A magnet rotor in a servo motor needs a disc at each end, to shut the magnets in and to give metal that can be drilled away for balance.

- It presses onto a 19 h6 shaft seat and lies against the end of the rotor's core.
- Four pegs, 1.5 mm across, stand 0.3 mm out of the core's end on a 29 mm circle.
- The magnets reach from 19.5 to 22.5 mm from the axis. Their field must not be short-circuited.
- The rotor, 45.5 mm over its band, passes through a 47 mm stator bore at assembly.
- At the rear, 2.5 mm is free between core and bearing. At the front the shaft's shoulder will be set to suit.
- Speed 3000 rpm.
- 40,000 a year.

Steel would lead the magnets' flux round their ends, so the disc is brass, which is not magnetic. It is 1 mm thick and leaves 1.5 mm to the rear bearing.

At 44 mm across it covers all but the outer 0.5 mm of the magnets' crests and stays inside the band, so it can't touch the stator as the rotor goes in.

Bore, rim and four holes are cut in one stroke of a compound die, which keeps them concentric. The holes are 2 mm and clear the pegs, so the disc lies flat on the core. The bore is 18.92 mm with a tolerance of +0.056, at least 0.011 mm tight on the seat when cold.

The press alone doesn't hold every disc on a hot rotor. Brass grows more than steel: from 20 to 100 °C the bore gains 19 x 80 x 0.0000085 = 0.013 mm on the seat, so the loosest discs come free by 0.002 mm, and the rear one could slide to the bearing. Each disc is therefore pressed on with a retaining compound good for 150 °C, which sets while the joint is cold and tight; its bond to brass and steel then holds the disc where it was pressed, even when the press lets go. What squeezes out at the rear is wiped off before the bearing goes on.

For balance, a 3 mm hole drilled through at a radius of 18 mm takes away 0.06 g, or 1.1 g mm.

The model, in FreeCAD:

```python
"""Balancing disc."""

import math
import FreeCAD as App
import Part
from FreeCAD import Vector

PEG_ROOM = 2
ROTOR_SEAT_D = 19
ROTOR_PEG_PCD = 29
DISC_D = 44
DISC_T = 1
DISC_FIT = 0.08  # pressed on with retaining compound, since the loosest discs come free when hot


def polar(r, degrees):
    return r * math.cos(math.radians(degrees)), r * math.sin(math.radians(degrees))


def circle_of(d, count, first):
    """Evenly spaced places on a bolt circle."""
    return [polar(d / 2, first + 360 * k / count) for k in range(count)]


ROTOR_PEGS = circle_of(ROTOR_PEG_PCD, 4, 45)


def make_ring(bore, outside, width):
    ring = Part.makeCylinder(outside / 2, width)
    return ring.cut(Part.makeCylinder(bore / 2, width + 2, Vector(0, 0, -1)))


disc = make_ring(ROTOR_SEAT_D - DISC_FIT, DISC_D, DISC_T)
for x, y in ROTOR_PEGS:
    disc = disc.cut(Part.makeCylinder(PEG_ROOM / 2, DISC_T + 2, Vector(x, y, -1)))

result = disc
Part.show(result)
```
